- Sits on the stud of a hand lever and wedges a drone's folding arm shut.
- Datum: the stud's axis, and the top face of the tongue that is clamped.
- Lever: M6 stud, 15 mm long, under a collar of 10 mm diameter. The cone turns with it.
- Tongue: aluminium, 4.7 mm thick, with an open slot 6.6 mm wide. Its countersink is 60 degrees included and 11 mm across at the top face, centred 0.15 mm to one side of the stud.
- The stud must still reach a thread that starts 5 mm below the tongue's top face.
- Load: hand tightening to 2 N m, about 1 kN along the stud, many times a season.
- Wet with spray and rinse water.
- Needed: 1,200 a year.

The cone slides under load in an aluminium seat and is often wet, so it should be harder than the seat and not rust. I turn it from 303 stainless bar and part it off, one simple piece with no second set-up.

The flank matches the seat's 60 degrees. It starts at the seat's full 11 mm and is cut off at 8 mm. A sharper end would leave no wall round the bore; 8 mm leaves about 1 mm.

Over the flank is a short cylinder, which makes the cone 4 mm long and gives the lever's 10 mm collar a flat face to press on. That leaves 11 mm of stud below the cone, and about 8 mm of it reaches into the thread. The bore is 6.1 mm and plain, so the cone slips over the stud and is bonded there.

The model, in build123d:

```python
"""Lock cone. z runs up the stud's axis from the cone's small end, which lies 2.3 mm below the tongue's top face when clamped."""

import math
from build123d import *

BOND = 0.1
LOCK_SIZE = 6
CONE_D = 11
CONE_TIP = 8
CONE_L = 4
CONE_ANGLE = 60


def tan(degrees):
    return math.tan(math.radians(degrees))


def outline(corners, radius=0, plane=Plane.XY):
    with BuildSketch(plane) as sketch:
        with BuildLine():
            Polyline(*corners, close=True)
        make_face()
        if radius:
            fillet(sketch.vertices(), radius)
    return sketch.sketch


CONE_TAPER = tan(CONE_ANGLE / 2)
CONE_RISE = (CONE_D - CONE_TIP) / 2 / CONE_TAPER
CONE_BORE = LOCK_SIZE + BOND
profile = [(CONE_BORE / 2, 0), (CONE_TIP / 2, 0), (CONE_D / 2, CONE_RISE), (CONE_D / 2, CONE_L), (CONE_BORE / 2, CONE_L)]

with BuildPart() as body:
    revolve(outline(profile, plane=Plane.XZ), Axis.Z)

result = body.part
```
